Design the piston for a 16 mm anodised bore, double-acting, 0.15 to 0.7 MPa. With the lower end face of the cylinder as datum, the upper one is at 17.1 mm, and the stroke must be 5.1 mm. Air enters through 1 mm holes in the wall, centred at 1.5 and 13 mm; neither may be shut off at the ends of travel.

It carries bought pieces: a two-way seal 16 x 11 x 1.8, a magnet ring 15 x 10 x 2 for the position switches, and a urethane washer 10 x 6 x 1 at each end as a stop. The 5.95 mm rod comes from above and ends in an M4 stud 6 mm long. The fitter screws the piston on from below, reaching it only through the bore.

The end faces are 17.1 mm apart; less the stroke and two 1 mm washers, that leaves a piston 10 mm high. I turn it from 6061-T6, light and easily machined, and anodise it.

Two 1.2 mm lands of 15.9 mm guide it, with the seal between them in a groove 2.2 mm wide and 11 mm at its floor. Below the lands a 1 mm boss keeps them above the lower air hole at the bottom stop. Above them a 9.9 mm neck carries the magnet, which leaves 0.5 mm to the bore for air from the upper hole.

The M4 thread is blind, so air can't leak through, and 7.1 mm deep for the 6 mm stud. A 5.9 mm spigot centres the lower washer. A driver's slot across that end lets the fitter tighten the piston through the bore, before the washer goes on.

The part in build123d (millimetres):

```python
"""Piston. Z runs up toward the rod from the face that seats the lower washer; at the bottom stop that face is 1 mm above the cylinder's lower end face."""

import math
from build123d import *

LEAD = 0.3  # chamfer at the top of the neck
MOUNT_CORE = 3.3
MOUNT_CSK = 4.5
DRILL_POINT = 140
BORE = 16
DRIVER_W, DRIVER_H = 1.7, 1  # slot for a 1.6 x 10 blade
EDGE = 0.2  # broken edge of the turned pieces
PISTON_D, PISTON_H, NECK_D = 15.9, 10, 9.9
BOSS_H, LAND, SEAL_GROOVE, SEAL_GROOVE_W = 1, 1.2, 11, 2.2  # squeezes a 16 x 11 x 1.8 piston seal by 14 %
SPIGOT_D, SPIGOT_H = 5.9, 0.6
PISTON_THREAD, PISTON_DRILL = 7.1, 8.2
STUD_D = 4
SEAL_AT = BOSS_H + LAND + SEAL_GROOVE_W / 2
MAGNET_AT = BOSS_H + 2 * LAND + SEAL_GROOVE_W
UP = (Align.CENTER, Align.CENTER, Align.MIN)


def point_of(d):
    """Height of a drill's point."""
    return d / 2 / math.tan(math.radians(DRILL_POINT / 2))


def half_section(points):
    """A face in the XZ plane through (radius, z) points, to be revolved about Z."""
    with BuildSketch(Plane.XZ) as half:
        Polygon(*points, align=None)
    return half.sketch


def tapped_hole(d, core, mouth, thread, drill):
    """The room of a blind, countersunk, tapped hole; it runs from the origin toward -Z."""
    with BuildPart() as room:
        revolve(half_section([(0, 0), (0, -drill - point_of(core)), (core / 2, -drill), (core / 2, -thread), (d / 2, -thread),
                              (d / 2, (d - mouth) / 2), (mouth / 2, 0)]), Axis.Z)
    return room.part


# Seal below, magnet above, and a neck that leaves the upper port free
r, neck, groove = PISTON_D / 2, NECK_D / 2, SEAL_GROOVE / 2
low, high = SEAL_AT - SEAL_GROOVE_W / 2, SEAL_AT + SEAL_GROOVE_W / 2
thread = tapped_hole(STUD_D, MOUNT_CORE, MOUNT_CSK, PISTON_THREAD, PISTON_DRILL)
with BuildPart() as piston:
    revolve(half_section([(0, -SPIGOT_H), (SPIGOT_D / 2, -SPIGOT_H), (SPIGOT_D / 2, 0), (neck, 0), (neck, BOSS_H), (r - EDGE, BOSS_H),
                          (r, BOSS_H + EDGE), (r, low), (groove, low), (groove, high), (r, high), (r, MAGNET_AT - EDGE), (r - EDGE, MAGNET_AT),
                          (neck, MAGNET_AT), (neck, PISTON_H - LEAD), (neck - LEAD, PISTON_H), (0, PISTON_H)]), Axis.Z)
    with Locations((0, 0, PISTON_H)):
        add(thread, mode=Mode.SUBTRACT)
    with Locations((0, 0, -SPIGOT_H)):
        Box(BORE, DRIVER_W, DRIVER_H, align=UP, mode=Mode.SUBTRACT)

result = piston.part
```
